At the far end of each conveyor rail the belt turns back round a roller. I need the piece that holds this roller and lines up the next section. Measure x from the rail's end, y from the centre line, heights down from the belt top.

The rail is 45 mm wide, from 4 to 80 mm down. It has M6 threads on its centre line at 30 and 58 mm, each with an 8 mm sleeve standing out 2.5 mm. Its bottom slot has a 10 mm mouth that should stay open at the end.

The roller is 18 × 27.2 mm, 28 mm over its thrust washers, on an 8 × 40 mm pin at x 14.5, 11.2 mm down. The belt round it is 25 mm wide and 2.2 mm thick, and pulls it toward the rail with 400 N.

The next section butts at x 30. Two 6 mm studs project 12.5 mm from it, at y ±16, 70 mm down. An M5 cone-point screw from below must lock each, 8.5 mm from that face. Pallet guides sit on top, 6.2 mm down, with M2.5 screws at y ±18.95, x 6 and 24. Yearly: 2,000.

The belt presses this piece against the rail, so its walls can be thin. I die-cast it in A380 along the rail's direction, machine the seats and paint it.

The roller's pocket is open to the rail and to the top. The roller drops in, and the pin follows from one side. The near wall is reamed to 8.02 mm and lets the pin slip through; the far hole is 7.97 mm, blind, and grips it. One press fit holds the pin, and its blind end sets the depth.

A 3 mm front wall closes the pocket toward the next section. Two long M6 screws pass through to the rail, with their heads seated 6.5 mm below the front face.

Stud holes of 6.1 mm align the next section with 0.1 mm of play. M5 threads from below cross them at x 21.5, where a key can reach once the sections stand together.

A notch 11 mm wide in the underside continues the mouth of the rail's bottom slot.

The model, in FreeCAD:

```python
"""Return housing."""

import math
import FreeCAD as App
import Part
from FreeCAD import Vector

BELT_Z = 100                    # a length that cuts right through the piece
BELT_T = 2.2
ROLLER_D = 18
ROLLER_Z = -BELT_T - ROLLER_D / 2
PIN_SLIP, PIN_PRESS = 8.02, 7.97                     # the pin's holes; only the far wall grips it
SLEEVE_SEAT = 8
SLEEVE_SHORT = 2.5                                   # of a sleeve lie in this piece, the rest in the rail
SHORT_SEAT = SLEEVE_SHORT + 0.2
STUD_HOLE = 6.1
LOCK_AT = 8.5
LEAD_IN = 0.3
PLATE_TOP = -6.2
PLATE_IN = 14.2                 # half width of the roller's pocket at the front wall
BOLT_BORE = 10.6
STOCK = 0.4
CORE_Z = (-30, -58)             # the rail's two screw cores
END_HOLE_Y, END_HOLE_Z = 16, (-46, -70)              # M5 threads in the next section; its studs stand in the lower ones
RAIL_W = 45
RAIL_BOTTOM = -80
SLOT_Z = sum(CORE_Z) / 2
CHAMBER_FLOOR = -23.5
RETURN_L, RETURN_ROLLER_X = 30, 14.5
RETURN_TOP_W, RETURN_FRONT_TOP, RETURN_WALL = 43.4, -1.5, 3
WAIST, WAIST_Z = 20, (-33, -48)
RETURN_NOTCH_W, RETURN_NOTCH_TOP, RETURN_GAP_W = 11, -66, 10
RETURN_OVAL = (13.3, -39.5, 9, 23)                       # y, z, width, height
RETURN_DRAFT, RETURN_POCKET_DRAFT = 0.9, 1.9
RETURN_CORNER, RETURN_EDGE = 2, 1                    # lower corners, and the front wall's top edge
RETURN_SEAT, RETURN_POCKET = RETURN_L - 6.5, 17
RETURN_SCREW_PITCH = 18
RETURN_SCREW_Y = 18.95
RETURN_TAP = 7.5
RETURN_PIN_END = -19.3
RETURN_DIMPLE = (7.5, -69, 5, 3)                     # y, z, diameter, depth
SIDES = (1, -1)
STUD_HOLES = [(a * END_HOLE_Y, END_HOLE_Z[1]) for a in SIDES]
RETURN_SCREWS = [RETURN_L / 2 + a * RETURN_SCREW_PITCH / 2 for a in SIDES]
X, Y, Z = Vector(1, 0, 0), Vector(0, 1, 0), Vector(0, 0, 1)


def tan(degrees):
    return math.tan(math.radians(degrees))


def both_sides(half):
    """A symmetric outline from its right half."""
    return [*half, *((-u, v) for u, v in reversed(half) if u)]


def rectangle(y, z, width, height):
    """The corners of a rectangle around (y, z)."""
    return [(y + a * width / 2, z + b * height / 2) for a, b in ((-1, -1), (1, -1), (1, 1), (-1, 1))]


def flat_face(points):
    """A flat face through the points."""
    return Part.Face(Part.makePolygon([*points, points[0]]))


def outline(x, points, radius=0, inset=0):
    """A closed wire through the points (y, z) at X = x, moved inward by the inset, with rounded corners."""
    turning = sum(a[0] * b[1] - a[1] * b[0] for a, b in zip(points, [*points[1:], points[0]]))
    corners = [Vector(x, y, z) for y, z in (points if turning > 0 else points[::-1])]
    sharp, arcs = [], []
    for i, corner in enumerate(corners):
        u = (corner - corners[i - 1]).normalize()
        v = (corners(i + 1) if callable(corners) else corners[(i + 1) % len(corners)]) - corner
        v.normalize()
        inward = X.cross(u)
        p = corner + (inward + X.cross(v)) * (inset / (1 + u.dot(v)))
        sharp.append(p)
        if radius:
            turn = math.atan2(X.dot(u.cross(v)), u.dot(v))
            side = 1 if turn > 0 else -1
            r = radius - side * inset
            reach = r * math.tan(abs(turn) / 2)
            centre = p - u * reach + inward * (side * r)
            arcs.append((p - u * reach, centre + (p - centre).normalize() * r, p + v * reach))
    if not radius:
        return Part.makePolygon([*sharp, sharp[0]])
    edges = []
    for i, (start, middle, end) in enumerate(arcs):
        edges.append(Part.Arc(start, middle, end).toShape())
        edges.append(Part.LineSegment(end, arcs[(i + 1) % len(arcs)][0]).toShape())
    return Part.Wire(edges)


def drafted(x, length, points, taper, radius=0):
    """A block from X = x along the length, narrowing by the taper."""
    inset = abs(length) * tan(taper)
    return Part.makeLoft([outline(x, points, radius), outline(x + length, points, radius, inset)], True, True)


def reamed_seat(d, depth, point, direction):
    """A reamed hole with a lead-in and a flat end; the direction points out of its mouth."""
    profile = [(0, 0), (d / 2 + LEAD_IN, 0), (d / 2, -LEAD_IN), (d / 2, -depth), (0, -depth)]
    seat = flat_face([Vector(r, 0, z) for r, z in profile]).revolve(Vector(0, 0, 0), Z, 360)
    return seat.transformed(App.Placement(point, App.Rotation(Z, direction)).toMatrix())


def return_roller_room():
    """Open toward the rail and to the top."""
    deep = RETURN_L - RETURN_WALL
    lean = deep * tan(RETURN_POCKET_DRAFT)
    plan = both_sides([(PLATE_IN + lean, -1), (PLATE_IN, deep)])
    side_view = [(0, 5), (0, CHAMBER_FLOOR - 0.7), (deep - 5, CHAMBER_FLOOR), (deep, CHAMBER_FLOOR + 2.5), (deep, 5)]
    room = flat_face([Vector(x, y, -BELT_Z) for y, x in plan]).extrude(Z * (2 * BELT_Z))
    return room.common(flat_face([Vector(x, -RAIL_W, z) for x, z in side_view]).extrude(Y * (2 * RAIL_W)))


def return_housing_casting():
    """From the rail's end (X = 0) outward. Its notch leaves the mouth of the rail's bottom slot open."""
    upper, lower, notch = RETURN_TOP_W / 2 + 0.2, RAIL_W / 2, RETURN_NOTCH_W / 2
    top = PLATE_TOP + 0.3 + RETURN_L * tan(RETURN_DRAFT)
    body = both_sides([(PLATE_IN - 0.4, RETURN_FRONT_TOP + 0.4), (PLATE_IN - 0.3, top), (upper, top), (upper, WAIST_Z[0]), (WAIST, WAIST_Z[0] - 1), (WAIST, WAIST_Z[1] + 1),
                       (lower, WAIST_Z[1]), (lower, RAIL_BOTTOM), (notch, RAIL_BOTTOM), (notch, RETURN_NOTCH_TOP - 3), (notch - 3, RETURN_NOTCH_TOP)])
    deep = RETURN_L - RETURN_WALL
    oval_y, oval_z, oval_w, oval_h = RETURN_OVAL
    casting = drafted(0, RETURN_L, body, RETURN_DRAFT)
    casting = casting.makeFillet(RETURN_CORNER, [e for e in casting.Edges if e.CenterOfMass.z < RAIL_BOTTOM + 1 and abs(e.CenterOfMass.y) > WAIST])
    front_edges = [e for e in casting.Edges if e.BoundBox.XMin > RETURN_L - 0.1]
    casting = casting.makeChamfer(RETURN_EDGE, [max(front_edges, key=lambda e: e.CenterOfMass.z)])
    cuts = [return_roller_room()]
    for side in SIDES:
        cuts.append(drafted(RETURN_L, -deep, rectangle(side * oval_y, oval_z, oval_w, oval_h), RETURN_POCKET_DRAFT, oval_w / 2 - 0.5))
        cuts.append(drafted(0, RETURN_POCKET, [(side * y, z) for y, z in ((5.8, -53.5), (19.8, -53.5), (19.8, -77.3), (8.2, -77.3), (8.2, -67), (5.8, -64.5))], 2.5, 1.2))
        cuts.append(drafted(RETURN_POCKET, deep - 1.5 - RETURN_POCKET, [(side * y, z) for y, z in ((8, -54.3), (19, -54.3), (19, -65), (11.7, -65), (11.7, -76.5), (9, -76.5), (9, -62))], 3.2, 1))
    cuts.append(drafted(RETURN_L, -deep, rectangle(0, SLOT_Z, 10.5, 13.5), RETURN_POCKET_DRAFT, 1.5))
    for z in CORE_Z:
        cuts.append(Part.makeCone(4.9, 4.5, RETURN_L - RETURN_SEAT - STOCK, Vector(RETURN_L, 0, z), -X))
        cuts.append(Part.makeCone(3.2, 2.3, deep, Vector(RETURN_L, 0, z), -X))
    for y, z in STUD_HOLES:
        cuts.append(Part.makeCone(STUD_HOLE / 2 - 0.4, STUD_HOLE / 2 - 1, 11, Vector(RETURN_L, y, z), -X))
    for tool in cuts:
        casting = casting.cut(tool)
    return casting


dimple_y, dimple_z, dimple_d, dimple_depth = RETURN_DIMPLE
piece = return_housing_casting()
cuts = []
for side in SIDES:
    cuts.append(Part.makeBox(RETURN_L + 2, 10, 10, Vector(-1, side * (PLATE_IN - 0.2 + 5) - 5, PLATE_TOP)))    # seats of the cheeks
for x in RETURN_SCREWS:
    for side in SIDES:
        cuts.append(Part.makeCylinder(1.25, RETURN_TAP, Vector(x, side * RETURN_SCREW_Y, PLATE_TOP), -Z))    # M2.5
cuts.append(Part.makeCylinder(PIN_PRESS / 2, RAIL_W, Vector(RETURN_ROLLER_X, RETURN_PIN_END, ROLLER_Z), Y))
cuts.append(reamed_seat(PIN_SLIP, RETURN_TOP_W / 2, Vector(RETURN_ROLLER_X, RETURN_TOP_W / 2, ROLLER_Z), Y))    # the pin slips through this wall
for z in CORE_Z:
    cuts.append(reamed_seat(SLEEVE_SEAT, SHORT_SEAT, Vector(0, 0, z), -X))
for z in CORE_Z:
    cuts.append(Part.makeCylinder(3.3, RETURN_L, Vector(RETURN_L, 0, z), -X))
    cuts.append(Part.makeCylinder(BOLT_BORE / 2, RETURN_L - RETURN_SEAT, Vector(RETURN_L, 0, z), -X))
# the lower counterbore opens into the notch
cuts.append(Part.makeBox(2 * (RETURN_L - RETURN_SEAT), RETURN_GAP_W, RAIL_W, Vector(RETURN_SEAT, -RETURN_GAP_W / 2, CORE_Z[1] - RAIL_W)))
for y, z in STUD_HOLES:    # for the studs in the next section's head
    cuts.append(reamed_seat(STUD_HOLE, RETURN_L - RETURN_POCKET + 0.5, Vector(RETURN_L, y, z), X))
for y, z in STUD_HOLES:
    cuts.append(Part.makeCylinder(2.5, RAIL_W, Vector(RETURN_L - LOCK_AT, y, z), -Z))    # M5 from below, for the joint screws
for side in SIDES:
    cuts.append(Part.makeCylinder(dimple_d / 2, dimple_depth, Vector(RETURN_L, side * dimple_y, dimple_z), -X))
for tool in cuts:
    piece = piece.cut(tool)

result = piece.removeSplitter()
Part.show(result)
```
